- Top of a benchtop cabinet and floor of its vacuum chamber; 120 a year. Electrolyte is wiped off daily.
- Places (x, y) from the front edge's middle.
- Frame below: 470 × 400, clear inside 410 × 340; M6 posts (±220, 15/385).
- Lid rim: 400 × 300, ≥12 wide, from y 50; 6 mm cord seal.
- At −95 kPa 10.6 kN acts; shaft guides stay parallel.
- Shafts (±145, 270): 26 mm spigots from both sides; guides M5, 52 circle, 65° from x; glands M4, y±19.
- Cylinder below (0, 270): M6, 46.5 square.
- Pedestal: 4 mm dowels (±125, 272.5), M5, y±12.
- M6: hinges (±97/163, 374), buffers (±72, 360/372), anchors (±226.5, 181/219).
- M5: shelf (±102.5, 181/209).
- M4: finger guard (±140, 229), hoses (±219, 366), earth (48, 374), below (−190, 325); corner guards, edges, 66 from front corners, 7 down.
- Ports G3/8 (±130, 130), G1/8 (−125, 85); feedthroughs M20 (−165/−60, 316); switch M12 (181, 37).

Vacuum sets the thickness. Taken as a plate simply supported at its edges, a 24 mm bed bows 0.073 × 0.095 × 288⁴ / (69,000 × 24³) = 0.05 mm. At 15 mm it would bow four times as much and tilt the shaft guides. Only the 400 × 300 under the lid is 24 thick; it hangs inside the frame's opening. The edge on the frame is 15.

It is milled from 6061 plate and anodised, with a flat top that can be wiped. The anodic film insulates, and over the two earth points it would leave deck and lid without a sure earth. So both M4 threads, (48, 374) on top and (−190, 325) below, are masked before anodising, with a 10 mm circle round each, and the ring terminals seat on bare metal. Contact grease under them keeps it from corroding.

The seal lies in a dovetail groove under the rim. At 4.6 deep it squeezes the cord (6 − 4.6) / 6 = 23%. Its mouth is 10 − 2 × 4.6 / tan 60° = 4.7 wide, so the cord stays when the lid lifts. A 10.5 mm hole lets the cutter in, and later a pick.

Inside the seal all screw holes are blind, so no screw can leak. Each shaft has one 26 H7 bore right through, which puts gland and guide on one axis.

The part in CadQuery (millimetres):

```python
"""Deck. The chamber's floor, top face on z = 0. Inside the rim seal every screw hole is blind."""

from math import cos, radians, sin, tan
import cadquery as cq

BOTH = (-1, 1)
G18, G38 = 9.73, 16.66  # ISO 228 G1/8 and G3/8
PITCH = {4: 0.7, 5: 0.8, 6: 1}
CLEAR = {3: 3.4, 4: 4.5, 5: 5.5, 6: 6.6, 8: 9}  # ISO 273, medium
COUNTERBORE = {5: 10, 6: 11}
FRAME_W = 470
FRAME_D = 400
PROFILE = 30
DECK_T = 15
DECK_R = 3
BED_T = 24  # under the lid the deck is thicker and hangs between the rails, so that the vacuum hardly bows it
POSTS = [(s * (FRAME_W - PROFILE) / 2, y) for y in (PROFILE / 2, FRAME_D - PROFILE / 2) for s in BOTH]
GUARD_SCREW = 66
GUARD_SCREW_Z = 8
LID_W = 400
LID_Y = 50
LID_D = 300
WALL = 12
RIM_LINE = (LID_W - WALL, LID_D - WALL, 10)
RIM_FLOOR, RIM_DEEP, RIM_FLANK, RIM_ENTRY = 10, 4.6, 60, 10.5  # dovetail groove that keeps the ring when the lid lifts
HINGE_X = 130
HINGE_BACK = 24
HINGE_Y = LID_Y + LID_D + HINGE_BACK
BLOCK_SCREW = 33
LID_SWITCH = (181, 37)
LID_SWITCH_D = 12
CYL_X = 246.5
ANCHOR_Y = 200
ANCHOR_W = 28
ANCHOR_SCREW = 19
BALL_W = 12
BUFFER_X = 72
BUFFER_SCREW_YS = (-14, -2)
HEAD_Y = 270
BAR_W = 25
LAND_W = 5
BAR_REAR = BAR_W - LAND_W / 2
HOLDER_W = 40
HOLDER_Y = BAR_REAR - HOLDER_W / 2
FINGER_GUARD_Y = 243
FINGER_GUARD_SCREWS = [(s * 140, -14) for s in BOTH]
PEDESTAL_DOWELS, DOWEL = [(s * 125, HOLDER_Y) for s in BOTH], (4, 16)  # ISO 2338
PEDESTAL_SCREWS = [(x, y + s * 12) for x, y in PEDESTAL_DOWELS for s in BOTH]
SHAFT_X = 145
SHAFT_GLAND_D = 26
SHAFT_GLAND_LEAD = 1
SHAFT_GLAND_HOLES = [(0, s * 19) for s in BOTH]
GUIDE_PCD = 52
GUIDE_HOLE_TURN = 65  # from x, so that the flange's blind threads pass the pedestal's
RAM_HOLES = 46.5
SHAFTS = [(s * SHAFT_X, HEAD_Y) for s in BOTH]
RAM_SCREWS = [(i * RAM_HOLES / 2, HEAD_Y + j * RAM_HOLES / 2) for i in BOTH for j in BOTH]
SHELF_W = 220
SHELF_RAIL = (15, 90, 20)
SHELF_RAIL_Y = 195
RAIL_SCREW_Y = 14
VACUUM_PORT, VENT_PORT, SENSE_PORT = (-130, 130), (130, 130), (-125, 85)
FEEDTHROUGHS, M20_HOLE = [(-165, 316), (-60, 316)], 20.5  # heaters; thermocouples and cut-outs
SADDLES = [(s * 219, 366) for s in BOTH]
DECK_EARTH = (-190, 325)
STRAP_X = 48  # the lid's earth strap lies along the hinge, from the lid at the left to the deck at the right

# Each side is a plane and the sense along its normal that leads into the deck.
TOP = (cq.Plane.named("XY"), -1)
UNDERSIDE = (cq.Plane.named("XY", (0, 0, -BED_T)), 1)
FRONT = (cq.Plane.named("XZ"), -1)
LEFT = (cq.Plane.named("YZ", (-FRAME_W / 2, 0, 0)), 1)
RIGHT = (cq.Plane.named("YZ", (FRAME_W / 2, 0, 0)), -1)


def drilled(body, side, points, d, depth):
    plane, inward = side
    return body.cut(cq.Workplane(plane).pushPoints(points).circle(d / 2).extrude(inward * depth))


def thread_core(d):
    return round(d - PITCH[d], 1)


def tapped(body, side, points, d, depth):
    """Blind threads, with the core drilled on for the tap's lead."""
    body = drilled(body, side, points, d, depth)
    return drilled(body, side, points, thread_core(d), depth + 1.5 * PITCH[d])


def reamed(body, side, points, d, depth):
    """Blind H7 holes, with the pilot drilled on for the reamer's lead."""
    body = drilled(body, side, points, d, depth)
    return drilled(body, side, points, d - 0.2, depth + 1)


def counterbored(body, side, points, screw, sunk, depth):
    body = drilled(body, side, points, COUNTERBORE[screw], sunk)
    return drilled(body, side, points, CLEAR[screw], depth)


ANCHOR_X = CYL_X - (BALL_W + ANCHOR_W) / 2
ANCHOR_SCREWS = [(i * ANCHOR_X, ANCHOR_Y + j * ANCHOR_SCREW) for i in BOTH for j in BOTH]
BLOCK_SCREWS = [(i * HINGE_X + j * BLOCK_SCREW, HINGE_Y) for i in BOTH for j in BOTH]
GUIDE_HOLES = [(i * GUIDE_PCD / 2 * cos(radians(GUIDE_HOLE_TURN)), j * GUIDE_PCD / 2 * sin(radians(GUIDE_HOLE_TURN))) for i in BOTH for j in BOTH]
GUIDE_SCREWS = [(x + u, y + v) for x, y in SHAFTS for u, v in GUIDE_HOLES]
SHELF_RAILS = [(s * (SHELF_W - SHELF_RAIL[0]) / 2, SHELF_RAIL_Y) for s in BOTH]
SHELF_RAIL_SCREWS = [(x, y + s * RAIL_SCREW_Y) for x, y in SHELF_RAILS for s in BOTH]
PEDESTAL_FIXINGS, DECK_DOWELS = ([(x, HEAD_Y + y) for x, y in points] for points in (PEDESTAL_SCREWS, PEDESTAL_DOWELS))
BUFFER_SCREWS = [(s * BUFFER_X, HINGE_Y + y) for s in BOTH for y in BUFFER_SCREW_YS]
SHAFT_GLAND_SCREWS = [(x + u, y + v) for x, y in SHAFTS for u, v in SHAFT_GLAND_HOLES]
FINGER_GUARD_FIXINGS = [(x, FINGER_GUARD_Y + y) for x, y in FINGER_GUARD_SCREWS]

deck = (
    cq.Workplane("XY", origin=(0, 0, -DECK_T))
    .box(FRAME_W, FRAME_D, DECK_T, centered=(True, False, False))
    .edges("|Z")
    .fillet(DECK_R)
)
bed = cq.Workplane("XY", origin=(0, LID_Y, -BED_T)).box(LID_W, LID_D, BED_T, centered=(True, False, False))
deck = deck.union(bed)

rim_w, rim_d, rim_r = RIM_LINE
rim = cq.Workplane("XY", origin=(0, LID_Y + LID_D / 2, 0)).rect(rim_w, rim_d).val()
rim = rim.fillet2D(rim_r, rim.Vertices())
entry = (0, LID_Y + LID_D - WALL / 2, 0)
rim_mouth = RIM_FLOOR - 2 * RIM_DEEP / tan(radians(RIM_FLANK))
groove = (
    cq.Workplane("YZ", origin=entry)
    .polyline([(-RIM_FLOOR / 2, -RIM_DEEP), (RIM_FLOOR / 2, -RIM_DEEP), (rim_mouth / 2, 0), (-rim_mouth / 2, 0)])
    .close()
    .sweep(rim)
)
deck = deck.cut(groove)
deck = drilled(deck, TOP, [entry[:2]], RIM_ENTRY, RIM_DEEP)  # lets the cutter in, and a pick under the ring

deck = counterbored(deck, TOP, POSTS, 6, 6.5, DECK_T)
deck = tapped(deck, FRONT, [(s * (FRAME_W / 2 - GUARD_SCREW), GUARD_SCREW_Z - DECK_T) for s in BOTH], 4, 10)
for side in (LEFT, RIGHT):
    deck = tapped(deck, side, [(GUARD_SCREW, GUARD_SCREW_Z - DECK_T)], 4, 10)
deck = drilled(deck, TOP, ANCHOR_SCREWS + BLOCK_SCREWS + BUFFER_SCREWS, 6, DECK_T)  # M6; they also take the eye bolts that lift the deck
deck = tapped(deck, TOP, PEDESTAL_FIXINGS + SHELF_RAIL_SCREWS, 5, 9.5)
deck = reamed(deck, TOP, DECK_DOWELS, DOWEL[0], DOWEL[1] / 2 + 0.5)
deck = (  # H7, with a lead for the glands' O-rings
    deck.copyWorkplane(cq.Workplane("XY"))
    .pushPoints(SHAFTS)
    .cskHole(SHAFT_GLAND_D, SHAFT_GLAND_D + 2 * SHAFT_GLAND_LEAD, 90)
)
deck = tapped(deck, UNDERSIDE, GUIDE_SCREWS, 5, 9.5)
deck = tapped(deck, UNDERSIDE, RAM_SCREWS, 6, 10)
deck = tapped(deck, TOP, [*SADDLES, *SHAFT_GLAND_SCREWS, *FINGER_GUARD_FIXINGS, (STRAP_X, HINGE_Y)], 4, 8.5)
deck = tapped(deck, UNDERSIDE, [DECK_EARTH], 4, 8.5)  # this thread and the earth strap's are masked before anodising, with a 10 mm circle round each
deck = drilled(deck, TOP, [VACUUM_PORT, VENT_PORT], G38, BED_T)
deck = drilled(deck, TOP, [SENSE_PORT], G18, BED_T)
deck = drilled(deck, TOP, FEEDTHROUGHS, M20_HOLE, BED_T)
deck = drilled(deck, TOP, [LID_SWITCH], LID_SWITCH_D, DECK_T)  # M12 x 1

result = deck
```
